Shell of a robot joint, 900 a year. Datum: joint axis, z = 0 at the open mouth.

- Gear: 90 mm, seated at z = 27.5, twelve M3 on 84 mm. A 95.9 mm spigot turns in the mouth up to z = 3.
- Behind it: shaft seal 42 × 4 mm round a 35 mm shaft; stator 70 × 14 mm from z = 39.5, windings 5 mm longer each way.
- Bearing plate: centred in the housing's bore for the stator, on four M3 at radius 39.5 mm, z = 62.5. Plate and circuit board, 87 mm across, enter from the rear. Both have three flats: 38 mm from the axis toward the outlet, and 35.7 mm to either side.
- Side outlet: axis at z = 57, end 67 mm out. It takes a 95.9 mm spigot 11 mm deep, ten radial M4, a 3 mm dowel and wires. A 2 mm band covers the screws.
- Cap: 99.2 mm, three M2 at radius 46.3 mm, on a face sloped 14° through z = 119.

Adjoining shells are 108 mm. Peak 113 N·m, splashes.

A bulkhead for the gear and a sleeve for the stator stand inside a T, so no plain steel core can be drawn out. I have it gravity die cast in A356 round a sand core; 900 a year carries the die. General walls are 3.5 mm, and machined faces get 1.5 mm of stock.

Barrel and outlet flow into each other through bends, which have a radius of 56 mm at the sides, and there spread the load and wipe clean. Above and below the outlet they tighten to 2 mm: stress gathers in these two corners, and they need a brush. At the outlet the wall is 4 mm under the band. There 113 N·m gives about 5 MPa, allowing for the screw holes. A356-T6 yields at some 165 MPa, which leaves ample room for the tight corners.

The bulkhead is 6 mm thick. The gear centres in a 90.01 mm register, 6 mm long, and the mouth is bored to 97 mm, so the turning spigot clears by 0.55 mm.

The sloped face brings the cap's ledge, as cast, within 0.2 mm of the bearing plate's way in, too little for a sand core. I therefore mill a path along the joint axis, 1.2 mm clear of the plate's round rim and 0.8 mm clear of its flats, which stays true even if the sand core shifts. The cap's screw holes are blind, so they can't leak.

CAD program (FreeCAD, mm):

```python
"""Large housing."""

import math
import FreeCAD as App
import Part
from FreeCAD import Vector

SLANT = 14  # of the cap faces, which are highest on the neck's side
WALL = 3.5  # of the castings
STOCK = 1.5  # left on cast faces that are machined
BAND_T = 2  # cover band over the seam screws
PIN_D = 3
SINK = 0.25  # of a countersunk head below a round face
MOUTH_GAP = 0.5
PILOT = 6  # length of the gear's register
BULKHEAD = 6
SEAL_W, SEAL_H = 4, 3.5  # lip seal: width and radial height
SLEEVE_WALL = 3.8  # round the stator
BOND = 0.05  # adhesive gap on a diameter
REGISTER = 0.01  # play on a diameter that centres the gear or a bearing
POST_ANGLES = (45, 135, 225, 315)
POST_BOSS = 8
LEG_H = 23.5
DECK_T = 2.5
CAP_SUNK = 4.6
CAP_SCREWS = (0, 120, 240)
LIP_T, LUG_D, LUG_T, LUG_THREAD = 3.2, 8, 7.5, 4.2  # ledge and screw lugs under the cap; their holes are blind
WAY_ROUND, WAY_FLAT = 1.2, 0.8  # milled clearance of ledge and lugs from the bearing plate and the drive board


class LARGE:
    """One size of joint, with the levels of its stack worked out from the output to the cap."""
    d, neck_z, neck, face, edge, cap = 108, 57, 67, 119, 1.5, 87
    band, socket, screws, screw, screw_z = 11, 96, 10, 4, 5.1
    gear_d, gear_l, gear_pcd, gear_screws = 90, 29, 84, 12
    spline_z, land = -1.5, 35
    stator, stack, coil, rim, web = 70, 14, 5, 2, 5
    post_r, plate_r, flat_x, flat_y, way_r = 39.5, 43.5, 38, 35.7, 10.5

    r = d / 2
    blend = neck - band  # where the neck's blend ends and its socket's floor lies
    seat = spline_z + gear_l
    stack_z = seat + BULKHEAD + 1 + coil
    plate_z = stack_z + stack + coil + 1
    pad_z = plate_z + 3
    brake_z = pad_z + web
    deck_z = brake_z + LEG_H + DECK_T
    cap_screw_r, lip_r, recess_r = cap / 2 + 2.8, cap / 2 + 3.5, cap / 2 + 6.3


CLEAR = {2: 2.4, 2.5: 2.9, 3: 3.4, 4: 4.5, 5: 5.5, 6: 6.6}
X, Y, Z = Vector(1, 0, 0), Vector(0, 1, 0), Vector(0, 0, 1)


def turned(outer):
    """A round piece from its half section, closed along the axis. The list runs upward in (r, z); a third number is the radius of an arc to that point, clockwise if positive."""
    points = [(0, outer[0][1])] + outer + [(0, outer[-1][1]), (0, outer[0][1])]
    edges = []
    for a, b in zip(points, points[1:]):
        start, end = Vector(a[0], 0, a[1]), Vector(b[0], 0, b[1])
        if len(b) > 2:
            chord = end - start
            rise = abs(b[2]) - math.sqrt(b[2] ** 2 - chord.Length ** 2 / 4)
            side = Vector(-chord.z, 0, chord.x) * (math.copysign(rise, b[2]) / chord.Length)
            edges.append(Part.Arc(start, (start + end) * 0.5 + side, end).toShape())
        else:
            edges.append(Part.LineSegment(start, end).toShape())
    return Part.Face(Part.Wire(edges)).revolve(Vector(0, 0, 0), Z, 360)


def placed(shape, frame):
    return shape.transformed(frame.toMatrix())


def polar(r, angle, z=0.0):
    return Vector(r * math.cos(math.radians(angle)), r * math.sin(math.radians(angle)), z)


def spaced(count, offset=0.5):
    return [(k + offset) * 360 / count for k in range(count)]


def circle_of(r, angles, z=0.0):
    return [polar(r, a, z) for a in angles]


def radial(r, angles, z):
    """Frames on a cylinder, each with its z pointing outward."""
    return [App.Placement(polar(r, a, z), App.Rotation(Z, a) * App.Rotation(Y, 90)) for a in angles]


def sink_r(screw):
    """Mouth of the countersink for an ISO 10642 head."""
    return 1.12 * screw + SINK


def neck_frame(j):
    return App.Placement(Vector(j.neck, 0, j.neck_z), App.Rotation(Y, 90))


def cap_frame(j, z=0.0):
    tilt = App.Rotation(Y, -SLANT)
    return App.Placement(Vector(0, 0, j.face) + tilt.multVec(Vector(0, 0, z)), tilt)


def gear_holes(j, z):
    return circle_of(j.gear_pcd / 2, [a + 45 for a in spaced(j.gear_screws)], z)


def socket_holes(j):
    """A socket's frame: z = 0 on its end face, the piece below it, the dowel's slot at +x."""
    return radial(j.r - BAND_T, spaced(j.screws), -j.screw_z)


PIN_SLOT = (PIN_D + 0.06, 4.6)  # width and depth


def socket_cut(j):
    """What is cut from a shell to make its socket: bore, band seat and the dowel's slot."""
    bore = turned([(j.socket / 2, -j.band), (j.socket / 2, -0.5), (j.socket / 2 + 0.5, 0)])
    low = Vector(0, 0, -j.band)
    seat = Part.makeCylinder(j.r + 1, j.band, low).cut(Part.makeCylinder(j.r - BAND_T, j.band, low))
    width, depth = PIN_SLOT
    slot = Part.makeBox(8, width, depth, Vector(j.r - 8, -width / 2, -depth))
    return [bore, seat, slot]


def tee(j, r, low):
    """Barrel and neck of radius r, which flow into each other through two quarter bends and a flat cheek on each side."""
    b, z, top = j.blend, j.neck_z, j.face + j.r

    def half(level):
        return Part.Arc(Vector(0, -r, level), Vector(r, 0, level), Vector(0, r, level)).toShape()

    def lip(side):
        return Part.Arc(Vector(b, -r, z), Vector(b, 0, z + side * r), Vector(b, r, z)).toShape()

    k = b * (1 - math.sqrt(0.5))
    barrel = Part.makeCylinder(r, top - low, Vector(0, 0, low)).rotated(Vector(0, 0, 0), Z, 180)
    opening = Part.makeBox(2 * r, 4 * r, 2 * b, Vector(0, -2 * r, z - b))
    faces = list(barrel.Shells[0].cut(opening).Faces)
    for side in (-1, 1):
        y = side * r
        faces.append(half(z + side * b).revolve(Vector(b, 0, z + side * b), Vector(0, -side, 0), 90))
        faces.append(lip(side).extrude(Vector(j.band, 0, 0)))
        foot, tip, head = Vector(0, y, z - b), Vector(b, y, z), Vector(0, y, z + b)
        faces.append(Part.Face(Part.Wire([
            Part.Arc(foot, Vector(k, y, z - k), tip).toShape(),
            Part.Arc(tip, Vector(k, y, z + k), head).toShape(),
            Part.LineSegment(head, foot).toShape(),
        ])))
    faces.append(Part.Face(Part.Wire([lip(1), lip(-1)])).translated(Vector(j.band, 0, 0)))
    return Part.Solid(Part.Shell(faces))


def capped(j, body, z, edge):
    """The body below a level of the cap's frame, rounded along the cut."""
    above = Part.makeBox(6 * j.r, 6 * j.r, 3 * j.r, Vector(-3 * j.r, -3 * j.r, 0))
    body = body.cut(placed(above, cap_frame(j, z)))
    flats = [f for f in body.Faces if isinstance(f.Surface, Part.Plane)]
    return body.makeFillet(edge, max(flats, key=lambda f: f.CenterOfMass.z).Edges)


def housing_skin(j):
    return capped(j, tee(j, j.r, 0), 0, j.edge)


def neck_bore(j):
    return j.socket / 2 - 3


def housing_room(j, past):
    """The hollow as it is cast, running on past the three openings."""
    floor, sleeve = j.seat + BULKHEAD, j.stator / 2 + SLEEVE_WALL
    room = capped(j, tee(j, j.r - WALL, 0), -CAP_SUNK - LIP_T, 2)
    room = room.cut(Part.makeBox(2 * j.r, 4 * j.r, 4 * j.r, Vector(j.blend - 4.5, -2 * j.r, -j.r)))
    room = room.fuse(Part.makeCylinder(neck_bore(j), past + j.band + 6, Vector(j.neck - j.band - 6, 0, j.neck_z), X))
    depth = CAP_SUNK + LIP_T + 1
    room = room.fuse(placed(Part.makeCylinder(j.lip_r, past + depth), cap_frame(j, -depth)))

    # lugs for the cap's screws
    a, b, w, z = j.cap_screw_r, j.cap_screw_r + 8, LUG_D / 2, -CAP_SUNK - LUG_T
    slot = Part.Wire([
        Part.LineSegment(Vector(a, -w, z), Vector(b, -w, z)).toShape(),
        Part.Arc(Vector(b, -w, z), Vector(b + w, 0, z), Vector(b, w, z)).toShape(),
        Part.LineSegment(Vector(b, w, z), Vector(a, w, z)).toShape(),
        Part.Arc(Vector(a, w, z), Vector(a - w, 0, z), Vector(a, -w, z)).toShape(),
    ])
    lug = Part.Face(slot).extrude(Vector(0, 0, STOCK + CAP_SUNK + LUG_T))
    for angle in CAP_SCREWS:
        room = room.cut(placed(lug.rotated(Vector(0, 0, 0), Z, angle), cap_frame(j)))

    wall = [(j.r - 1, -1), (j.r - 1, floor - 2), (j.r - 3, floor), (sleeve + 1.5, floor), (sleeve, floor + 1.5, 1.5), (sleeve, j.pad_z - 1)]
    room = room.cut(turned(wall))  # gear case, bulkhead and motor sleeve
    for p in circle_of(j.post_r, POST_ANGLES, j.seat):
        room = room.cut(Part.makeCylinder(POST_BOSS / 2, j.pad_z + STOCK - j.seat, p))
    # notch for the motor's leads
    room = room.fuse(Part.makeBox(12, 12, 12, Vector(-6, j.stator / 2 - 6, j.stack_z + j.stack - 0.5)))
    gear, seal, motor = j.gear_d / 2 - STOCK, j.land / 2 - 0.5, j.stator / 2 - j.rim - 1
    front, rear = j.seat - STOCK, floor + STOCK
    barrel = [(gear, -past), (gear, front - 3), (gear - 3, front, -3), (seal, front), (seal, rear), (motor - 3, rear), (motor, rear + 3, -3), (motor, j.pad_z)]
    return room.fuse(turned(barrel))


def housing_bores(j):
    """The machined diameters along the barrel: mouth, gear register, seal seat, shaft hole, room for the end windings, stator seat."""
    return j.socket + 2 * MOUTH_GAP, j.gear_d + REGISTER, j.land + 2 * SEAL_H, j.land + 3, j.stator - j.rim, j.stator + BOND


def way_in(j):
    """What is milled free along the joint's axis, through the cast ledge and lugs."""
    length, x, y = 3 * j.plate_r, j.flat_x + WAY_FLAT, j.flat_y + WAY_FLAT
    free = Part.makeCylinder(j.plate_r + WAY_ROUND, j.r, Vector(0, 0, j.deck_z))
    free = free.common(Part.makeBox(length, 2 * y, j.r, Vector(x - length, -y, j.deck_z)))
    return free.makeFillet(j.way_r, [e for e in free.Edges if e.BoundBox.ZLength > 1])


def countersink(screw, depth):
    r, top = CLEAR[screw] / 2, sink_r(screw)
    return turned([(r, -depth), (r, r - top), (top + 0.5, 0.5)])


j = LARGE

mouth, gear, seal, shaft, coil, stator = (d / 2 for d in housing_bores(j))
step, floor = j.seat - PILOT, j.seat + BULKHEAD
bores = [(mouth + 0.4, 0), (mouth, 0.4), (mouth, step), (gear + 0.4, step), (gear, step + 0.4), (gear, j.seat), (seal + 0.4, j.seat), (seal, j.seat + 0.4), (seal, j.seat + SEAL_W),
         (shaft, j.seat + SEAL_W), (shaft, floor), (coil, floor), (coil, j.stack_z), (stator, j.stack_z), (stator, j.pad_z + 2)]
case = housing_skin(j).cut(housing_room(j, 3))
case = case.cut(turned(bores))
for p in circle_of(j.post_r, POST_ANGLES, j.pad_z):
    case = case.cut(Part.makeCylinder(POST_BOSS / 2 + 0.5, 3, p))
    case = case.cut(Part.makeCylinder(1.5, 10, p - Vector(0, 0, 10)))
for p in gear_holes(j, j.seat):
    case = case.cut(Part.makeCylinder(1.5, BULKHEAD + 2, p))

case = case.cut(placed(Part.makeCylinder(j.recess_r, 2 * CAP_SUNK), cap_frame(j, -CAP_SUNK)))
depth = CAP_SUNK + LUG_THREAD + 0.6
for p in circle_of(j.cap_screw_r, CAP_SCREWS, -depth):
    case = case.cut(placed(Part.makeCylinder(1, depth, p), cap_frame(j)))
case = case.cut(way_in(j))

for tool in socket_cut(j):
    case = case.cut(placed(tool, neck_frame(j)))
for hole in socket_holes(j):
    case = case.cut(placed(countersink(j.screw, 6), neck_frame(j) * hole))

result = case
Part.show(result)
```
